In a caliper's fine feed, a captive nut is rolled by the thumb and moves the slider through a screw that does not turn. Design that screw. All distances run backwards from the slider's rear face, in the position where a 0.5 mm gap separates slider and carriage.

1. The slider is tapped M4 × 0.5, with 7 mm of full thread.
2. The carriage has two cheeks, at 0.5 to 6 mm and 19 to 24.5 mm, each with a 5.4 mm plain bore.
3. The nut, also M4 × 0.5, fills the space between the cheeks to within 0.03 mm.
4. The slider must be able to move at least 3.5 mm forwards from this position, and the nut must never run off the screw.
5. The screw is fitted from behind, through carriage and nut, and driven with a screwdriver.
6. Load: 17 N lengthwise, either way. Oil and coolant are present.
7. 2,000 a year.

Both neighbours fix the thread at M4 × 0.5; length and head are mine to choose. Stainless 303 suits a turned part in coolant. It is threaded on a centre, parted off and slotted.

The screw is 29 mm long under the head. Six millimetres sit in the slider, 1 mm short of the end of its thread, fixed with thread locker. The head's underside then stands at 23 mm, 4 mm behind the nut. After 4 mm of forward movement it meets the nut, which ends the feed and keeps the nut on.

The head is 4.8 mm across, small enough to work inside the 5.4 mm rear bore, and 1.5 mm high, so it ends flush with the carriage. Its slot is 0.8 mm wide and deep.

A relief under the head, 3.2 mm in diameter and 1.5 mm long, gives the threading tool its run-out. Even there, 17 N is only 17 / 8 = 2.1 MPa. A 0.4 mm chamfer starts the tip.

The model, in CadQuery:

```python
"""Feed screw. The tip, at z = 0, sits in the slider's lug; the head ends the feed and keeps the nut on."""

import cadquery as cq

FEED_D = 4
FEED_L = 29
FEED_CHAMFER = 0.4
FEED_RELIEF_D = 3.2
FEED_RELIEF_L = 1.5
FEED_HEAD_D, FEED_HEAD_H, DRIVE_SLOT = 4.8, 1.5, 0.8  # the slotted head runs in the rear cheek

screw = (
    cq.Workplane("XY")
    .circle(FEED_D / 2)
    .extrude(FEED_L - FEED_RELIEF_L)
    .faces("<Z")
    .chamfer(FEED_CHAMFER)
    .faces(">Z")
    .workplane()
    .circle(FEED_RELIEF_D / 2)
    .extrude(FEED_RELIEF_L)
    .faces(">Z")
    .workplane()
    .circle(FEED_HEAD_D / 2)
    .extrude(FEED_HEAD_H)
    .faces(">Z")
    .workplane()
    .rect(2 * FEED_HEAD_D, DRIVE_SLOT)
    .cutBlind(-DRIVE_SLOT)
)

result = screw
```
